The cutter deck of a slope mower rises and falls on two upright 25 mm rods. Each rod slides in a plastic sleeve, and this part holds the sleeve to the frame.

Datum: the rod's axis, at the height of the frame rail's centre line.
- Rail: 50 mm square tube along the mower; its flat inner face is 44 mm from the rod's axis. It has 9 mm through holes for M8 bolts, 36 mm ahead of and behind the rod.
- Sleeve: 35 mm outside. Its 44 mm head rests on top at +42, and a circlip holds it from below, 110 mm lower.
- When the deck meets a stump, the rod pushes fore or aft with 2 kN. Across a bank it pushes sideways with 1 kN. A spring on the sleeve's head presses down with 225 N.
- The deck's cover rises to -89.
- 600 a year, outdoors.

The sleeve wants support at both ends, 110 mm apart, so that the rod can't tilt. A channel lying on its side does it: the web bolts to the rail, and two flanges reach out round the sleeve. Folded from one 6 mm sheet of S235, it needs two bends and no welding.

The flanges' outer faces are 110 mm apart, from +42 to -68, which leaves 21 mm over the deck's cover. Both have a 35.4 mm hole, so the sleeve slips in.

A stump's 2 kN acts 44 mm from the rail and twists the bracket with 88 N m. Bolts 72 mm apart hold that with 1.2 kN each. The web is 110 mm long to reach past them. The flanges taper to 56 mm at the tip, where little load is left. After folding, the bracket is powder-coated.

The stump also sets the sheet's thickness. The deck pushes from below, so the lower flange takes at least the whole 2 kN, and its 88 N m reaches the rail only by twisting the web. In 4 mm sheet that would be 3 x 88,000 / (110 x 4²) = 150 MPa of shear, where S235 yields at 136. The 6 mm sheet brings it down to 67 MPa.

The part in build123d (millimetres):

```python
"""Guide bracket. Origin on the guide rod's axis, in the top face."""

import math
from build123d import *

SIDES = (-1, 1)  # ahead of the rod and behind it


def sin(degrees):
    return math.sin(math.radians(degrees))


def tan(degrees):
    return math.tan(math.radians(degrees))


CLEAR = {3: 3.4, 4: 4.5, 5: 5.5, 6: 6.6, 8: 9, 10: 11, 12: 13, 16: 17}  # clearance holes
RAIL = 50
RAIL_X = 400
RAIL_Z = 414
RAIL_IN = RAIL_X - RAIL / 2
ROD_X = 331
GUIDE_T, GUIDE_TOP, GUIDE_FOOT, GUIDE_REACH, GUIDE_HALF, GUIDE_BOLT = 6, 456, 346, 288, 55, 36  # a stump twists the web, which 4 mm sheet wouldn't stand
SLEEVE_D = 35
TOP = Plane.XY
SIDE = Plane.YZ
FRONT = Plane.XZ
CUT, KEEP = Mode.SUBTRACT, Mode.INTERSECT


def outline(corners):
    """A face from corners (x, y) or (x, y, radius)."""
    points, runs = [Vector(c[0], c[1]) for c in corners], []
    for k, p in enumerate(points):
        r = corners[k][2] if len(corners[k]) > 2 else 0
        a, b = (points[k - 1] - p).normalized(), (points[(k + 1) % len(points)] - p).normalized()
        half = a.get_angle(b) / 2
        runs.append([p + a * (r / tan(half)), p + (a + b).normalized() * (r / sin(half) - r), p + b * (r / tan(half))] if r else [p])
    edges = []
    for run, following in zip(runs, runs[1:] + runs[:1]):
        if len(run) > 1:
            edges.append(Edge.make_three_point_arc(*run))
        if (run[-1] - following[0]).length > 1e-5:
            edges.append(Edge.make_line(run[-1], following[0]))
    return Face(Wire(edges))


def disc(d, at=(0, 0)):
    return Face(Wire.make_circle(d / 2, Plane((*at, 0))))


def discs(d, places):
    return [disc(d, at) for at in places]


def folded(points, t, r):
    """Section of folded sheet: points trace one face, the metal lies to their left, r is the inside radius."""
    ways = [(Vector(*b) - Vector(*a)).normalized() for a, b in zip(points, points[1:])]
    near, far = [], []
    for p, a, b in zip(points, ways[:1] + ways, ways + ways[-1:]):
        turn, shift = a.cross(b).Z, Vector(-a.Y - b.Y, a.X + b.X) * (t / (1 + a.dot(b)))
        radii = (0, 0) if abs(turn) < 1e-6 else (r + t, r) if turn > 0 else (r, r + t)
        near.append((*p, radii[0]))
        far.append((p[0] + shift.X, p[1] + shift.Y, radii[1]))
    return outline(near + far[::-1])


def between(plane, faces, a, b):
    """The arguments that extrude faces, drawn on a plane, from a to b along its normal."""
    return dict(to_extrude=[plane.offset(a) * f for f in (faces if isinstance(faces, list) else [faces])], amount=abs(b - a), dir=plane.z_dir * math.copysign(1, b - a))


web, reach, foot = RAIL_IN - ROD_X, GUIDE_REACH - ROD_X, GUIDE_FOOT - GUIDE_TOP
with BuildPart() as p:
    extrude(**between(FRONT, folded([(reach, foot), (web, foot), (web, 0), (reach, 0)], GUIDE_T, GUIDE_T), -GUIDE_HALF, GUIDE_HALF))
    plan = outline([(web + 1, -GUIDE_HALF), (web + 1, GUIDE_HALF), (web - 26, GUIDE_HALF, 10), (reach, 28, 8), (reach, -28, 8), (web - 26, -GUIDE_HALF, 10)])
    extrude(**between(TOP, plan, foot, 0), mode=KEEP)
    Hole(SLEEVE_D / 2 + 0.2)
    extrude(**between(SIDE, discs(CLEAR[8], [(s * GUIDE_BOLT, RAIL_Z - GUIDE_TOP) for s in SIDES]), web - GUIDE_T, web), mode=CUT)

result = p.part
```
